At the end of its opening stroke the piston of a small air gripper runs against the cylinder's end wall. This part softens the blow and sets the stop.
- It rides on the rod, on a neck 7.4 mm in diameter and 1.15 mm long, between a flat 15 mm disc and a 7.96 mm step. It goes on over a 6 mm spigot before the disc.
- The end wall is flat aluminium with an 8.6 mm hole mouth, in a 16 mm bore.
- It carries 141 N at rest, and a blow up to 120 times a minute.
- Air at 0.15 MPa must be able to start the piston back from the wall.
- Oil mist is in the air. Yearly need: 20,000.

A blow twice a second in oily air calls for a tough elastomer, so I choose TPU and mould it as a plain flat ring, gated at the rim.

The 7.4 mm bore fits the neck and can't pass the 7.96 mm step, so the ring stays on the rod without glue. A thickness of 1 mm leaves 0.15 mm of play in the neck.

The outside is 13 mm. Against the wall it bears between 8.6 and 13 mm, an area of 75 mm², so 141 N gives 1.9 MPa. A wider ring would lower that pressure, but would also cover more of the wall. If the ring seals there, returning air acts only outside it: π/4 × (16² − 13²) = 68 mm², or 10 N at 0.15 MPa. Whether that starts the piston has to be tested.

The model, in build123d:

```python
"""Bumper."""

from build123d import *

BUMPER_D, BUMPER_BORE, BUMPER_T = 13, 7.4, 1
outer = BUMPER_D
bore = BUMPER_BORE
length = BUMPER_T

with BuildPart() as piece:
    with BuildSketch():
        Circle(outer / 2)
        Circle(bore / 2, mode=Mode.SUBTRACT)
    extrude(amount=length)

result = piece.part
```
